A track's drive wheel overhangs the robot's side, and its shaft needs a housing that keeps the track's pull off the reducer. Datum is the outer face of the hull's wall, which is 6 mm thick there and has a 62.4 mm hole. The reducer lies against the wall's inner face, with a 62 mm register 4.5 mm deep and four M6 threads on an 80 mm circle; the wall has matching holes.

The shaft runs in two 6205 bearings (25 x 52 x 15), with their middles 0.5 and 40.5 mm outside the datum. A 32 x 52 x 7 lip seal sits outside them, from 52 to 59 mm. The wheel's hub turns 67 mm out. A jammed track pulls with 2,300 N, 77 mm out. Wet litter all round. We build 240 a year.

With the pull outside both bearings, the outer one carries 2,300 x 76.5 / 40 = 4.4 kN. On a 52 x 15 mm seat that is 6 MPa, so aluminium will do. The housing is turned from bar and powder-coated, with the bore, the pilot and the flange's inner face masked: the coat is some 0.08 mm thick, and the pilot has only 0.02 mm a side in the register.

Bearings and seal share one 52 mm bore, so both seats are cut in a single set-up and line up. A lip with a 44 mm opening stops the inner bearing. A circlip in a 55 mm groove holds the outer one, and the seal goes in after it.

The pilot is 10 mm long: 6 through the wall and 4 into the reducer's register, which centres the shaft on the reducer. A flange of 96 x 8 mm takes four M6 screws that clamp housing, wall and reducer together. Set dry against the wall, it would let wet creep through the 62.4 mm hole to the reducer and the inner bearing. So it is bedded on a 2 mm bead of neutral-cure silicone, which spares the bare aluminium. The bead is laid outside the screws, where the flange has 4.7 mm beyond their holes, as these lead through the wall too, and the screws get sealant under their heads. They are tightened while it is wet, so that the flange still seats on the wall. The 64 mm body leaves 6 mm of wall round the outer bearing, and its end stays 8 mm clear of the hub. Round the inner bearing the pilot leaves 5 mm.

CAD program (build123d, mm):

```python
"""Bearing housing. z = 0 on the pilot's inner end, 10 mm inside the datum, and z runs outward.

HULL_HALF, HOUSING_IN, HOUSING_OUT, HOUSING_SEAT, DRIVE_BEARINGS and RING_AT are measured out from the robot's centre plane; the datum lies at 163.
The flange is bedded on a bead of sealant outside the screws, which isn't drawn.
"""

import math
from build123d import *

CLEAR = {3: 3.4, 4: 4.5, 5: 5.5, 6: 6.6, 8: 9, 12: 12.5}
BEARINGS = {"6205": (25, 33.6, 52, 15), "6004": (20, 27, 42, 12), "7001": (12, 17.1, 28, 8), "698": (8, 11.5, 19, 6)}  # bore, inner ring, outside, width
LEAD_IN = 0.5
HULL_HALF = 160
HULL_T = 3
HOUSING_PILOT, HOUSING_FLANGE, HOUSING_D, HOUSING_PCD, HOUSING_IN, HOUSING_OUT, HOUSING_FLANGE_T = 62, 96, 64, 80, 153, 222, 8
HOUSING_SEAT = HULL_HALF + HULL_T
DRIVE_BEARINGS = (156, 196)
RING_AT = 211
RING_GROOVE = (55, 2.15)


def outline(points, plane=Plane.XY, radius=0):
    """A closed outline through the points, with rounded corners."""
    turn = sum(a[0] * b[1] - a[1] * b[0] for a, b in zip(points, points[1:] + points[:1]))
    with BuildSketch(plane) as sketch:
        Polygon(*(points if turn > 0 else points[::-1]), align=None)
        if radius:
            fillet(sketch.vertices(), radius)
    return sketch.sketch


def half_section(points):
    """The (radius, z) half section of a round piece."""
    return outline(points, Plane.XZ)


def circle_of(diameter, count, start=0):
    return [(diameter / 2 * math.cos(a), diameter / 2 * math.sin(a)) for a in (math.radians(start + 360 * k / count) for k in range(count))]


def housing_section():
    r, flange, length = BEARINGS["6205"][2] / 2, HOUSING_SEAT - HOUSING_IN, HOUSING_OUT - HOUSING_IN
    lip, groove, pilot = DRIVE_BEARINGS[0] - HOUSING_IN, RING_AT - HOUSING_IN, HOUSING_PILOT / 2 - 0.02
    return [(22, 0), (pilot - LEAD_IN, 0), (pilot, LEAD_IN), (pilot, flange), (HOUSING_FLANGE / 2, flange), (HOUSING_FLANGE / 2, flange + HOUSING_FLANGE_T - LEAD_IN), (HOUSING_FLANGE / 2 - LEAD_IN, flange + HOUSING_FLANGE_T),
            (HOUSING_D / 2, flange + HOUSING_FLANGE_T), (HOUSING_D / 2, length - 1), (HOUSING_D / 2 - 1, length), (r + LEAD_IN, length), (r, length - 1),
            (r, groove + RING_GROOVE[1]), (RING_GROOVE[0] / 2, groove + RING_GROOVE[1]), (RING_GROOVE[0] / 2, groove), (r, groove), (r, lip), (22, lip)]


with BuildPart() as housing:
    revolve(half_section(housing_section()), Axis.Z)
    with Locations(*circle_of(HOUSING_PCD, 4, 45)):
        Hole(CLEAR[6] / 2)

result = housing.part
```
